One small servo closes both fingers of a robot gripper, and this gear sits on its shaft.

Start from the shaft's shoulder. The shaft is 8 mm in diameter, with a 2 mm wide key that stands 0.8 mm proud and runs 9.7 mm along. A fixed bush, 10 mm outside, begins 11 mm from the shoulder and has to stop the gear from creeping off. Two gears mesh with it, both module 1 with a 20° pressure angle, and both 5 mm wide from the shoulder: a 40-tooth sector at 30 mm centres and a 20-tooth idler at 20 mm.

The servo stalls at 7.8 N m. If one finger meets something first, a single mesh takes it all. It swings about 120° back and forth, lightly greased at best. Two a year.

At those centres the gear must have 20 teeth at module 1, 22 mm over the tips. With one mesh taking the stall, the tooth force is 7.8 / 0.010 = 780 N. Over a 5 mm face that bends the tooth at 780 / (5 × 0.32) = 490 MPa. That is close to the yield of strong aluminium, so the gear is quenched and tempered 42CrMo4, turned, hobbed and broached.

The key needs more length than the teeth do. It carries 7.8 / 0.004 = 1,950 N, and over 5 mm that would press at about 490 MPa. A 13 mm hub brings the gear to 10.7 mm long, covers the whole key and halves the pressure.

That length also leaves 0.3 mm to the bush, so the gear turns freely but can't leave its key. The keyway is 1 mm deep, which keeps 1.5 mm of hub outside it.

The model, in CadQuery:

```python
"""Pinion."""

import math
import cadquery as cq

LEAD_IN = 0.5

PRINT_PLAY = 0.3
PALM_THICK = 50
SIDE_PLATE_THICK = 3
SERVO_SHAFT = 8
SERVO_KEY = 2
MODULE = 1
PINION_TEETH = 20
BACKLASH = 0.08
GEAR_Z = 12.5
GEAR_WIDE = 5
BUSH_LONG = 5.5
PINION_LONG = PALM_THICK / 2 + SIDE_PLATE_THICK + 1 - BUSH_LONG - PRINT_PLAY - GEAR_Z


def gear_outline(teeth):
    """Involute teeth, 20 degrees, with one on +x."""
    pitch, step = MODULE * teeth / 2, 2 * math.pi / teeth
    base, root, tip = pitch * math.cos(math.radians(20)), pitch - 1.25 * MODULE, pitch + MODULE

    def involute(r):
        a = math.acos(min(base / r, 1))
        return math.tan(a) - a

    def half(r):
        return step / 4 - BACKLASH / 2 / pitch + involute(pitch) - involute(r)

    def at(r, angle):
        return (r * math.cos(angle), r * math.sin(angle))

    outline = cq.Workplane("XY").moveTo(*at(root, -half(base)))
    for k in range(teeth):
        mid = k * step
        outline = (
            outline.lineTo(*at(base, mid - half(base)))
            .threePointArc(at(pitch, mid - half(pitch)), at(tip, mid - half(tip)))
            .lineTo(*at(tip, mid + half(tip)))
            .threePointArc(at(pitch, mid + half(pitch)), at(base, mid + half(base)))
            .lineTo(*at(root, mid + half(base)))
            .threePointArc(at(root, mid + step / 2), at(root, mid + step - half(base)))
        )
    return outline.close()


def gear_blank():
    """The pinion, with its hub, before the teeth are cut."""
    tip, inside, hub, edge = MODULE * (PINION_TEETH + 2) / 2, SERVO_SHAFT / 2, 13 / 2, 0.3
    return (
        cq.Workplane("XZ")
        .polyline(
            [
                (inside, 0),
                (tip - edge, 0),
                (tip, edge),
                (tip, GEAR_WIDE - edge),
                (tip - edge, GEAR_WIDE),
                (hub, GEAR_WIDE),
                (hub, PINION_LONG - LEAD_IN),
                (hub - LEAD_IN, PINION_LONG),
                (inside, PINION_LONG),
            ]
        )
        .close()
        .revolve(360, (0, 0, 0), (0, 1, 0))
    )


keyway = cq.Workplane("XY").box(
    SERVO_SHAFT / 2 + 1, SERVO_KEY, PINION_LONG, centered=(False, True, False)
)

result = (
    gear_blank()
    .intersect(gear_outline(PINION_TEETH).extrude(PALM_THICK, both=True))
    .cut(keyway)
)
```
